A toy car is pushed by air propellers and steered by unequal thrust, so its close-set front wheels must swivel freely. This part joins them to the kingpin.

Datum: kingpin axis at x = y = 0, x aft; floor at z = 29; millimetres.
- Kingpin: diameter 1.5, knurled at its lower end, z = 33.8. The frame's boss ends at z = 37.4.
- Frame: a strip 2.6 wide crosses over the kingpin, z = 39.7 to 40.5; open for 40 behind it.
- Stop: a post of diameter 2, 5 ahead of the kingpin, reaching down to z = 35. Swing 35° each way.
- Wheel axle: diameter 1.5, z = 36.5, turning in this part.
- Wheels: diameter 15; hubs start at y = ±2.4, outer faces at y = ±6.
- Load: up to 0.5 N, on wet floors, without grease.
- 100,000 a year.

The axle turns in the part itself, wet and ungreased, so I mould it in acetal, which slides well on steel and takes up hardly any water.

The axle trails the kingpin by 14 mm, so that the wheels swing into line with the car's path. At full lock the wheels' front edges still pass about 1 mm behind the frame's cross strip. The bearing is 4.4 mm wide, which leaves 0.2 mm to each wheel hub, and its 1.75 mm bore gives the axle 0.25 mm of play. A slide in the mould cores it.

The hub is 3.6 mm deep with a 1.48 mm bore, a press fit on the kingpin's knurl. Its top stops at the frame's boss. The arm between hub and bearing is 2.2 mm wide and 2.8 mm high, ample for 0.5 N.

Two wings 1.1 mm thick point forward, one each side of the stop post. Each is offset by half the post and half its own thickness, so its flat face meets the post at 35 degrees.

CAD program (CadQuery, mm):

```python
"""Castor. A hub on the kingpin, a trailing arm with the front axle's bearing, and two wings that meet the frame's stop post."""

import cadquery as cq

SIDES = (-1, 1)
AXLE_Z = 36.5
AXLE_D = 1.5
AXLE_PLAY = 0.25
BLOCK_WIDTH = 4.4
WHEEL_HUB_LENGTH, WHEEL_PRESS = 3.6, 0.02  # on the knurl
CASTOR_TRAIL, CASTOR_SWING = 14, 35  # the front wheels swivel, so that unequal thrust steers the car
CASTOR_Z, CASTOR_HUB_D, CASTOR_ARM, CASTOR_WING = 33.8, 4.4, (2.2, 2.8), 1.1
PIVOT_Z = CASTOR_Z + WHEEL_HUB_LENGTH  # lower end of the kingpin's boss
STOP_R, STOP_D = 5, 2  # the post that the castor's wings meet

seat = (AXLE_D - WHEEL_PRESS) / 2
arm_z = PIVOT_Z - 0.3 - CASTOR_ARM[1]
axle = cq.Workplane("XZ", origin=(CASTOR_TRAIL, 0, AXLE_Z))
bore = axle.circle((AXLE_D + AXLE_PLAY) / 2).extrude(BLOCK_WIDTH / 2, both=True)

castor = cq.Workplane("XY", origin=(0, 0, arm_z)).box(
    CASTOR_TRAIL, CASTOR_ARM[0], CASTOR_ARM[1], centered=(False, True, False)
)
for side in SIDES:
    wing = (
        cq.Workplane("XY")
        .box(STOP_R + 1, CASTOR_WING, CASTOR_ARM[1], centered=(False, True, False))
        .translate((0, side * (STOP_D + CASTOR_WING) / 2, arm_z))
        .rotate((0, 0, 0), (0, 0, 1), 180 + side * CASTOR_SWING)
    )
    castor = castor.union(wing)

castor = (
    castor
    .union(cq.Workplane("XZ", origin=(CASTOR_TRAIL, 0, AXLE_Z)).circle(CASTOR_HUB_D / 2).extrude(BLOCK_WIDTH / 2, both=True))
    .cut(bore)
    .union(cq.Workplane("XY", origin=(0, 0, CASTOR_Z)).circle(CASTOR_HUB_D / 2).extrude(WHEEL_HUB_LENGTH))
    .copyWorkplane(cq.Workplane("XY", origin=(0, 0, PIVOT_Z)))
    .cskHole(2 * seat, 2 * (seat + 0.3), 90, depth=WHEEL_HUB_LENGTH)
)

result = castor
```
